The left half of a survey drone's nose joins the propeller drive, battery and front legs to the fuselage. In mm from the centre plane (x), spinner's tip (y) and ground (z), it meets the right half at x 0 and the centre section at y 343, where the fuselage is 153 wide, z 95.5 to 236.5. The centre section ends at z 168; below it the removable belly module lies 0.3 behind the shell. The shell holds half of a firewall 52 across and 3 thick, its front at y 36, axis z 154, which the motor pulls forward. A leg spring 39 wide and 5 thick crosses at y 250, z 104, screwed at x 18 to a plate at z 112; its foot, at x 122, takes 480 N. An 84 wide battery floor lies at z 122 from y 148 to 338. A 6 mm longeron enters 20 deep at x 48, z 188. A hatch covers y 102 to 312. Three 2.4 mm leads must pass the motor. The belly module is screwed on at x 18, y 350, z 100. The wing's root grows out of the shell to x 84, where its leading edge lies at y 320, z 214. The battery is 76 wide and as long as its floor; its socket, 32 wide, 20 long and 15 high, has its front at x 22, y 306, z 207. The hatch latch's strike sits at y 305.5, z 229. The motor's controller, 28 wide and 56 long, lies across the centre plane at y 194, z 104, its fins out through the belly. Outdoors, dry; 120 a year.

The shell needs webs, seats and a lead duct inside a curved skin. At 120 a year that suits sintered PA12, which needs neither mould nor draft. The wall is 1.2 mm.

The firewall sits behind a 3 mm lip, so the motor's pull presses it onto nylon and doesn't load the glue.

The legs load the shell most: 480 N acts 99 mm outside the spring's flat, which makes 47.5 N m. The spring lies in a channel 39.6 wide, under a seat 5.5 thick. A 2.5 mm web on each side of the channel rises to the battery floor, and beside the floor 7 mm higher, to carry the load into the shell's sides. Two more frames, 1.6 thick, hold the floor's ends.

Round the hatch a 5 mm ledge is set in. The longeron has a 10 mm boss. The leads are pushed one by one through a slit into a duct from y 51 to 84. Four tapered pegs and a flange along the belly align and bond the halves.

The model, in CadQuery:

```python
"""Left nose shell."""

import math
import cadquery as cq

HULL = [(33, 28, 182, 126, 2, 2), (100, 51.5, 207, 112, 2.2, 2.3), (170, 67, 223.5, 102, 2.4, 2.7), (250, 76, 233, 96.5, 2.6, 3),
        (340, 76.5, 236.5, 95.5, 2.8, 3.2), (430, 72, 236, 95.5, 3, 3.2), (520, 66, 228, 96, 3, 3.2), (610, 59, 217, 98.5, 2.8, 3),
        (720, 50, 201, 104, 2.6, 2.8), (840, 38.5, 182, 111, 2.4, 2.5), (960, 26.5, 163.5, 119.5, 2.2, 2.2), (1095, 12.5, 146.5, 129, 2, 2)]
NOSE_Y = 33
BAY_FRONT = 343
BAY_REAR = 583
WALL, PANEL = 1.2, 1.0
BOND = 0.1
FRONT_HATCH = ((102, 181), (312, 218))  # the lower edge, seen from the side
LEDGE, LEDGE_T = 5, 2.3
HOOK_W = 16
HOOK_L = 5
HOOK_ANGLE = 20
KEEL_X, KEEL_Y, KEEL_Z, KEEL_CONE = 18, (BAY_FRONT + 7, BAY_REAR - 7), 100, (8, 9, 2.6)  # the belly module is screwed on cones at both ends
PEG_Y, PEG = (88, 330), (3, 4)  # they locate the two nose shells
HATCH_BOLT_Z = 229
STRIKE_Y = 305.5
THRUST_Z, FIREWALL_Y, FIREWALL_D = 154, 36, 52
LONGERON_X, LONGERON_Z, LONGERON_D, LONGERON_GRIP = 48, 188, 6, 20
FLOOR_Z = 122
FLOOR_FRAMES = (156, 320)
BATTERY, BATTERY_Y = (76, 190, 68), 243
BATTERY_PLUG = (22, 306, 207)
BATTERY_PLUG_SIZE = (32, 20, 15)
STOP_X = (15, 30)
STOP_H = 5
STOP_T = 3
STOP_PLAY = 0.5
BATTERY_Z, BATTERY_ENDS = FLOOR_Z + 2, (BATTERY_Y - BATTERY[1] / 2, BATTERY_Y + BATTERY[1] / 2)
CRUISE_LEAD = 2.4
CRUISE_LEAD_ANGLE = -45
DUCT_R = 29.5
DUCT_Y = (51, 84)
DUCT = (3.2, 8)
CLIP_AT = (8, 121, 115)
CHIN_Y = 62
INLET_Y = 125
CRUISE_ESC, CRUISE_CASE, CRUISE_FINS = (0, 194, 104), (28, 56, 11), (23, 48, 9)  # its fins stand out through the belly, in the propeller's wash
WING_Y, WING_Z, INCIDENCE = 320, 214, 2
ROOT_CHORD = 238
WING_FOIL = ((0, 2.1, 4.4, 6.4, 8.1, 9.2, 9.5, 9, 7.3, 4.2, 0), (0, 1.4, 2.2, 2.6, 2.7, 2.6, 2.3, 1.85, 1.3, 0.7, 0), 0.9)
STUB = [(84, 0, 0, 0, 0), (76, 0.6, 0.6, 0, 0.4), (68, 3, 3, 0.1, 2), (60, 7.5, 8, 0.3, 5), (50, 14, 19, 0.6, 8), (40, 21, 33, 0.9, 10), (28, 27, 46, 1.1, 10), (12, 28, 50, 0.2, 10)]
SPINNER_L = 32
LEG_Y = 250
BOW_Z = 104
LEG_T = 5
BOW_W = 39  # the bow is this wide in its seat, and narrows through each knee as the moment falls
LEG_SCREWS, LEG_HOLE, LEG_PLATE, SEAT_L, SEAT_T, SEAT_WEB = 36, 4.5, (92, 14), 67, 5.5, 2.5
SIDES = (1, -1)  # left, right


def sin(degrees):
    return math.sin(math.radians(degrees))


def cos(degrees):
    return math.cos(math.radians(degrees))


def faired(rows, at):
    """The row at `at` on natural cubic splines through the rows."""
    t = [r[0] for r in rows]
    h = [b - a for a, b in zip(t, t[1:])]
    k, out = min(max(sum(s <= at for s in t) - 1, 0), len(h) - 1), [at]
    for v in list(zip(*rows))[1:]:
        c, d, bend = [0], [0], [0] * len(t)
        for i in range(1, len(h)):
            pivot = 2 * (h[i - 1] + h[i]) - h[i - 1] * c[-1]
            c.append(h[i] / pivot)
            d.append((6 * ((v[i + 1] - v[i]) / h[i] - (v[i] - v[i - 1]) / h[i - 1]) - h[i - 1] * d[-1]) / pivot)
        for i in range(len(h) - 1, 0, -1):
            bend[i] = d[i] - c[i] * bend[i + 1]
        b = (at - t[k]) / h[k]
        out.append((1 - b) * v[k] + b * v[k + 1] + (((1 - b) ** 3 - 1 + b) * bend[k] + (b ** 3 - b) * bend[k + 1]) * h[k] ** 2 / 6)
    return out


def steps(a, b, count):
    return [a + (b - a) * k / count for k in range(count + 1)]


def even(rows, count, pace=1.0):
    """Rows at even steps along their outline, as a loft needs them; `pace` weighs the second column against the first."""
    run = [0]
    for a, b in zip(rows, rows[1:]):
        run.append(run[-1] + math.hypot(b[0] - a[0], pace * (b[1] - a[1])))
    return [faired([(s, *row) for s, row in zip(run, rows)], at)[1:] for at in steps(0, run[-1], count)]


def oval(place, half, top, bottom, above=2, below=2, count=20):
    """A closed section; `place` lays (across, up) in space. Fullness 2 is an ellipse, 3 is boxy."""
    mid, points = (top + bottom) / 2, []
    for angle in steps(-90, 270, count)[:-1]:
        n, high = (above, top - mid) if sin(angle) > 0 else (below, mid - bottom)
        r = (abs(cos(angle)) ** n + abs(sin(angle)) ** n) ** (-1 / n)
        points.append(cq.Vector(*place(half * r * cos(angle), mid + high * r * sin(angle))))
    return cq.Wire.assembleEdges([cq.Edge.makeSpline(points, periodic=True, parameters=list(range(count + 1)))])


def hull_row(y, inset=0):
    row, ahead = faired(HULL, y), faired(HULL, y + 1)
    return [v + inward * inset * math.hypot(1, w - v) for v, w, inward in zip(row[1:], ahead[1:], (-1, -1, 1, 0, 0))]


def hull_z(x, y, side=1):
    """Height of the fuselage's back (side 1) or belly (side -1)."""
    half, top, bottom, above, below = hull_row(y)
    n = above if side > 0 else below
    return (top + bottom) / 2 + side * (top - bottom) / 2 * (1 - abs(x / half) ** n) ** (1 / n)


def hull(y0, y1, inset=0):
    sections = [oval(lambda x, z: (x, y, z), *hull_row(y, inset)) for y in steps(y0, y1, max(round((y1 - y0) / 45), 2))]
    return cq.Workplane(obj=cq.Solid.makeLoft(sections))


def foil_point(foil, u, chord, fat=1, grow=(0, 0)):
    """A point (along, up) of an aerofoil; u runs from -1 under the trailing edge round the nose to 1 above it."""
    upper, lower, tail = foil
    rows = [(k / 10, upper[k] if k > 0 else -lower[-k]) for k in range(-10, 11)]
    swell = grow[u < 0] * math.copysign(math.sin(math.pi * abs(u) ** 1.2) ** 0.8 if abs(u) < 1 else 0, u)
    return chord * u * u, faired(rows, u)[1] * chord * fat / 100 + tail * u * abs(u) + swell


def foil_wire(place, foil, nose, chord, count=20, **shape):
    """An aerofoil section, closed by a straight trailing edge."""
    spots = [foil_point(foil, u, chord, **shape) for u in steps(-1, 1, count)]
    points = [cq.Vector(*place(nose + a, b)) for a, b in spots]
    return cq.Wire.assembleEdges([cq.Edge.makeSpline(points, parameters=list(range(count + 1))), cq.Edge.makeLine(points[-1], points[0])])


def stub(side):
    wires = []
    for x, ahead, behind, above, below in even(STUB, 9, 0):
        wires.append(foil_wire(lambda y, z: (side * x, y, z), WING_FOIL, -ahead, ROOT_CHORD + ahead + behind,
                               fat=ROOT_CHORD / (ROOT_CHORD + ahead + behind), grow=(above, below)))
    return cq.Workplane(obj=cq.Solid.makeLoft(wires).moved(WING))


def block(x, y, z):
    """A box between two values on each axis."""
    return cq.Workplane("XY", origin=(sum(x) / 2, sum(y) / 2, sum(z) / 2)).box(*(abs(b - a) for a, b in (x, y, z)))


def post(a, b, d):
    """A round boss or bore from a to b."""
    axis = cq.Vector(*b) - cq.Vector(*a)
    return cq.Workplane(obj=cq.Solid.makeCylinder(d / 2, axis.Length, cq.Vector(*a), axis))


def placed(body, location):
    return cq.Workplane(obj=body.val().moved(location))


def aim(at, z, x):
    return cq.Location(cq.Plane(cq.Vector(*at), cq.Vector(*x), cq.Vector(*z)))


def back_frame(y):
    """On the fuselage's back at y, z square to the skin."""
    return aim((0, y, hull_z(0, y)), (0, hull_z(0, y - 1) - hull_z(0, y + 1), 2), (1, 0, 0))


def hook_frame(edge):
    """On the catch under a hatch's front ledge, y the way that the tongue comes out."""
    return back_frame(edge[0][0] + LEDGE) * cq.Location((0, -0.8, -LEDGE_T - 0.5), (1, 0, 0), HOOK_ANGLE)


WING = cq.Location((0, WING_Y, WING_Z), (1, 0, 0), -INCIDENCE)
NOSE = cq.Location((0, SPINNER_L, THRUST_Z), (1, 0, 0), 90)  # z forward along the cruise motor's shaft
CRUISE_LEADS = NOSE * cq.Location((0, 0, 0), (0, 0, 1), CRUISE_LEAD_ANGLE)  # x the way that they leave the motor
LEAD_DUCT, LEAD_CLIP = CRUISE_LEADS * cq.Location((DUCT_R, 0, SPINNER_L - sum(DUCT_Y) / 2)), aim(CLIP_AT, (0, -1, 0), (0, 0, -1))
SEAT_Z = BOW_Z + LEG_T / 2 + SEAT_T


def side_prism(points, radius, grow=0):
    """An outline seen from the side, run right through the fuselage."""
    return cq.Workplane("YZ").polyline(points).close().offset2D(-radius).offset2D(radius + grow).extrude(120, both=True)


def hatch_prism(edge, grow=0):
    return side_prism([*edge, (edge[1][0], 300), (edge[0][0], 300)], 10, grow)


def hatch_room(y0, y1, edge):
    """The room inside a section whose wall is doubled round a hatch."""
    catch = block((-HOOK_W / 2 - 1, HOOK_W / 2 + 1), (-HOOK_L - 1, 1), (0, 8))  # the tongue's catch
    return (
        hull(y0 - 1, y1 + 1, WALL)
        .cut(hatch_prism(edge, 4))
        .union(hull(y0 - 2, y1 + 12, LEDGE_T))
        .cut(placed(catch, hook_frame(edge)))
    )


def hatch_opening(y0, y1, edge):
    """The rebate that a hatch lies in, and the opening inside its ledge."""
    return hatch_prism(edge).cut(hull(y0, y1, PANEL + BOND)).union(hatch_prism(edge, -LEDGE))


def window(x, y, z, width, height):
    """A rounded opening along y, centred on x and z."""
    return block((x - width / 2, x + width / 2), y, (z - height / 2, z + height / 2)).edges("|Y").fillet(5)


def bulkhead(y, windows):
    """A web across the fuselage with windows (x, z, width, height) for air and cables."""
    web = block((-100, 100), y, (80, 250))
    for x, z, width, height in windows:
        web = web.cut(window(x, y, z, width, height))
    return web


FRONT_WINDOWS = [(-13, 210, 30, 32), (BATTERY_PLUG[0], BATTERY_PLUG[2], 28, 12), (-58, 150, 20, 44), (58, 150, 20, 44), (0, 112, 22, 14), (0, 152, 60, 44)]


def vents(y, columns=2, rows=5):
    """Slots through the belly."""
    return cq.Workplane("XY", origin=(0, y, 95)).rarray(20, 8, columns, rows).slot2D(16, 3.5).extrude(hull_z(0, y, -1) + 11 - 95)


def keel_lugs(y, wall):
    """Two lugs that reach from a bulkhead into the bay, each with a cone and a hole for an insert."""
    small, big, high = KEEL_CONE
    tip = KEEL_Z + 1.6
    lugs = cq.Workplane("XY")
    for side in SIDES:
        x = side * KEEL_X
        lug = (
            block((x - 5.5, x + 5.5), (y + math.copysign(5.5, y - wall), wall), (tip + high, KEEL_Z + 10))
            .union(cq.Workplane(obj=cq.Solid.makeCone(big / 2, small / 2, high, cq.Vector(x, y, tip + high), cq.Vector(0, 0, -1))))
            .cut(post((x, y, tip), (x, y, tip + 10), 4))
        )
        lugs = lugs.add(lug)
    return lugs


def lead_duct(length):
    """A duct along z for three leads side by side, on a web toward +x. They are pushed in one by one, through the slit in its side."""
    deep, wide = (size / 2 for size in DUCT)
    return (
        cq.Workplane("XY").box(2 * deep + 2, 2 * wide + 2, length).edges("|Z").fillet(1.5)
        .union(block((deep, deep + 16), (-WALL / 2, WALL / 2), (-length / 2, length / 2)))
        .cut(cq.Workplane("XY").box(*DUCT, length).edges("|Z").fillet(0.8))
        .cut(cq.Workplane("XY", origin=(0, wide, 0)).box(CRUISE_LEAD - 0.3, 4, length))
    )


def battery_stops():
    """Two pads at each end of the pack. The front ones stand on the belly, and a gusset ties each to the floor's frame; the rear ones lean on the bulkhead."""
    front, rear, top = BATTERY_ENDS[0] - STOP_PLAY, BATTERY_ENDS[1] + STOP_PLAY, BATTERY_Z + STOP_H
    gusset = (
        cq.Workplane("YZ", origin=(sum(STOP_X) / 2, 0, 0))
        .polyline([(front - 26, 90), (FLOOR_FRAMES[0], 90), (FLOOR_FRAMES[0], FLOOR_Z), (front, FLOOR_Z), (front, top), (front - STOP_T, top), (front - 26, 106)])
        .close()
        .extrude(1, both=True)
    )
    stops = block(STOP_X, (front - STOP_T, front), (90, top)).union(block(STOP_X, (rear, BAY_FRONT), (FLOOR_Z - 3, top))).union(gusset)
    return stops.union(stops.mirror("YZ"))


PEGS = [(y, hull_z(0, y, face) - 4 * face) for y in PEG_Y for face in SIDES]


def nose_section():
    (plug_x, plug_y, plug_z), (plug_w, plug_l, plug_h), channel = BATTERY_PLUG, BATTERY_PLUG_SIZE, BOW_W / 2 + 0.3

    # the flange that the two shells are glued by
    keel = block((-1, 1), (CHIN_Y + 18, BAY_FRONT), (90, 125)).cut(hull(70, BAY_FRONT + 5, 3.5))

    frames = block((-40, 40), (NOSE_Y - 3, FIREWALL_Y + 6), (110, 200))
    frames = frames.union(bulkhead((BAY_FRONT - 1.5, BAY_FRONT + 14), FRONT_WINDOWS))
    for y in FLOOR_FRAMES:
        frames = frames.union(block((-80, 80), (y - 0.8, y + 0.8), (90, FLOOR_Z)))
        frames = frames.cut(cq.Workplane("XZ", origin=(0, y, 113)).slot2D(32, 12).extrude(1, both=True))
    frames = (
        frames
        .union(block((-80, 80), (LEG_Y - channel - 1, LEG_Y + channel + 1), (90, BOW_Z + LEG_T / 2 + 2)))  # the legs' seat
        .union(block((-LEG_PLATE[0] / 2 - 1, LEG_PLATE[0] / 2 + 1), (LEG_Y - LEG_PLATE[1] / 2 - 2, LEG_Y + LEG_PLATE[1] / 2 + 2), (90, SEAT_Z)))
        .union(block((-SEAT_L / 2, SEAT_L / 2), (LEG_Y - channel - 1, LEG_Y + channel + 1), (90, SEAT_Z)))
    )
    for side in SIDES:
        web = (LEG_Y + side * channel, LEG_Y + side * (channel + SEAT_WEB))
        frames = frames.union(block((-80, 80), web, (90, FLOOR_Z)))
        for end in SIDES:  # beside the floor the webs rise to the shell's sides
            frames = frames.union(block((end * (BATTERY[0] / 2 + 4.5), end * 80), web, (90, FLOOR_Z + 7)))
        frames = (
            frames
            .union(post((side * LONGERON_X, BAY_FRONT - LONGERON_GRIP - 2, LONGERON_Z), (side * LONGERON_X, BAY_FRONT, LONGERON_Z), 10))
            .union(block((side * LONGERON_X, side * 90), (BAY_FRONT - LONGERON_GRIP, BAY_FRONT), (LONGERON_Z - 0.8, LONGERON_Z + 0.8)))
            .union(block((side * (KEEL_X - 0.8), side * (KEEL_X + 0.8)), (LEG_Y + channel + 1, BAY_FRONT), (90, FLOOR_Z - 4)))  # from the legs to the keel lugs
        )
    frames = (
        frames
        .union(battery_stops())
        .union(placed(lead_duct(DUCT_Y[1] - DUCT_Y[0]), LEAD_DUCT))
        .union(placed(lead_duct(4), LEAD_CLIP))
        # the ledge round the controller's fins
        .union(cq.Workplane("XY", origin=CRUISE_ESC).rect(CRUISE_CASE[0] + 3, CRUISE_CASE[1] + 3).extrude(-14))
        .union(block((plug_x - plug_w / 2 - 1.7, plug_x + plug_w / 2 + 1.7), (plug_y + 2, BAY_FRONT), (plug_z - plug_h / 2 - 1.7, plug_z + plug_h / 2 + 1.7)))
        .union(block((plug_x - 0.8, plug_x + 0.8), (plug_y + 10, BAY_FRONT), (plug_z, 240)))
    )
    for y, z in PEGS:
        frames = frames.union(post((-PEG[1] - 1, y, z), (PEG[1] + 1, y, z), PEG[0] + 4))

    room = hatch_room(NOSE_Y, BAY_FRONT, FRONT_HATCH).cut(frames).cut(keel)

    holes = (
        post((0, NOSE_Y - 1, THRUST_Z), (0, FIREWALL_Y, THRUST_Z), FIREWALL_D - 6)
        .union(post((0, FIREWALL_Y, THRUST_Z), (0, FIREWALL_Y + 7, THRUST_Z), FIREWALL_D + 0.4))
        .union(block((-70, 70), (LEG_Y - channel, LEG_Y + channel), (85, BOW_Z + LEG_T / 2)))  # the leg bow's channel
    )
    for side in SIDES:
        holes = (
            holes
            .union(post((side * LEG_SCREWS / 2, LEG_Y, BOW_Z), (side * LEG_SCREWS / 2, LEG_Y, SEAT_Z + 1), LEG_HOLE))
            .union(post((side * LONGERON_X, BAY_FRONT - LONGERON_GRIP - 0.5, LONGERON_Z), (side * LONGERON_X, BAY_FRONT + 1, LONGERON_Z), LONGERON_D + 0.2))
        )
    holes = (
        holes
        .union(cq.Workplane("XY", origin=(plug_x, plug_y + plug_l / 2, plug_z)).box(plug_w + 0.3, plug_l, plug_h + 0.3))
        .union(window(plug_x, (plug_y, BAY_FRONT + 1), plug_z, 28, 12))  # the socket's shoulder, and its leads' way
        .union(vents(CHIN_Y, 1, 4))
        .union(vents(INLET_Y))
        .union(cq.Workplane("XY", origin=CRUISE_ESC).rect(CRUISE_CASE[0] + 0.6, CRUISE_CASE[1] + 0.6).extrude(6))
        .union(cq.Workplane("XY", origin=CRUISE_ESC).rect(CRUISE_FINS[0] + 1, CRUISE_FINS[1] + 1).extrude(-14))
        .union(block((-2.5, 2.5), (STRIKE_Y - 4, FRONT_HATCH[1][0] - 0.1), (HATCH_BOLT_Z - 3, 240)))  # the hatch bolt drops in here
    )

    section = hull(NOSE_Y, BAY_FRONT)
    for side in SIDES:
        section = section.union(stub(side))
    section = (
        section
        .cut(block((-150, 150), (BAY_FRONT, 700), (0, 400)))
        .cut(room)
        .cut(hatch_opening(NOSE_Y, BAY_FRONT, FRONT_HATCH))
    )
    for side in SIDES:  # lugs for the latch's strike
        top = hull_z(12, STRIKE_Y) - 1.5
        section = (
            section
            .union(block((side * 6.5, side * 12), (STRIKE_Y - 2.5, STRIKE_Y), (HATCH_BOLT_Z - 5, top)))
            .union(block((side * 6.5, side * 12), (STRIKE_Y - 1, STRIKE_Y + 3), (HATCH_BOLT_Z + 3.7, top)))
        )
    return section.union(keel_lugs(KEEL_Y[0], BAY_FRONT - 0.5)).cut(holes)


shell = nose_section().intersect(block((0, 150), (0, 400), (0, 400)))
for y, z in PEGS:
    shell = shell.union(cq.Workplane(obj=cq.Solid.makeCone(PEG[0] / 2, PEG[0] / 2 - 0.3, PEG[1], cq.Vector(0, y, z), cq.Vector(-1, 0, 0))))

result = shell
```
